Bearing bush for the main pivot of an excavator grab's jaw, one in each end of the pivot tube. Datum: the tube's end face.

- Seat in the tube: 70 mm H7, 50 mm deep.
- Pin: 59.8 mm, hardened and ground, fixed in the frame.
- Between the tube's end and the frame's side there are 5 mm, shared with a 2 mm shim and 0.5 mm of play. The bush must keep the tube off the frame.
- An O-ring, 75 x 6, sits in that gap round the bush and keeps soil out.
- Grease comes from inside the tube, at the bush's inner end.
- Load up to 207 kN; slow swings of 180°, often with sand about.
- 300 a year.

The pressure is about 207,000/(60 × 46) = 75 MPa at low speed, with grit. Bronze would wear and take up sand, so I use 16MnCr5, case-hardened and ground, against the hardened pin.

It is turned from tube: 50 mm long, 60 mm bore, and 0.09 mm over the 70 mm seat for a press fit. Pressing closes the bore a little, and 0.2 mm of free play to the pin allows for that.

A flange 2.5 mm thick fills what the shim and the play leave of the 5 mm, and takes the side thrust. At 76 mm diameter it stretches the O-ring slightly and holds it in place.

Grease can't enter through the wall, so a slot 4 mm wide and 0.9 mm deep runs along the bore from the inner end to a ring groove at mid-length. It stops there, and the outer half stays whole. Chamfers of 1 mm ease the pressing and the pin.

CAD program (FreeCAD, mm):

```python
"""Main bush."""

import FreeCAD as App
import Part
from FreeCAD import Vector

PIN_D = 60
MAIN_SEAT_D = 70
PRESS = 0.09
LEAD = 1  # lead-in chamfer of bores
MAIN_BUSH_L = 50
FLANGE = (76, 2.5)
GREASE_GROOVE = (62, 4)
GREASE_SLOT = GREASE_GROOVE[0] / 2 - 0.1  # from the axis


def rims(part, radius, z):
    """The full circles of that radius at that height."""
    return [e for e in part.Edges if isinstance(e.Curve, Part.Circle) and e.isClosed() and abs(e.Curve.Radius - radius) < 1e-3 and abs(e.Curve.Center.z - z) < 1e-3]


seat = MAIN_SEAT_D
length = MAIN_BUSH_L
grooves = [MAIN_BUSH_L / 2]

start, (groove_d, groove_w) = -FLANGE[1], GREASE_GROOVE
piece = Part.makeCylinder((seat + PRESS) / 2, length)
piece = piece.fuse(Part.makeCylinder(FLANGE[0] / 2, FLANGE[1], Vector(0, 0, start)))
piece = piece.cut(Part.makeCylinder(PIN_D / 2, length - start + 2, Vector(0, 0, length + 1), Vector(0, 0, -1)))
piece = piece.makeChamfer(LEAD, rims(piece, PIN_D / 2, start) + rims(piece, PIN_D / 2, length) + rims(piece, (seat + PRESS) / 2, length))
for z in grooves:
    piece = piece.cut(Part.makeCylinder(groove_d / 2, groove_w, Vector(0, 0, z - groove_w / 2)))
    piece = piece.cut(Part.makeBox(GREASE_SLOT, groove_w, length, Vector(0, -groove_w / 2, z)))

result = piece
Part.show(result)
```
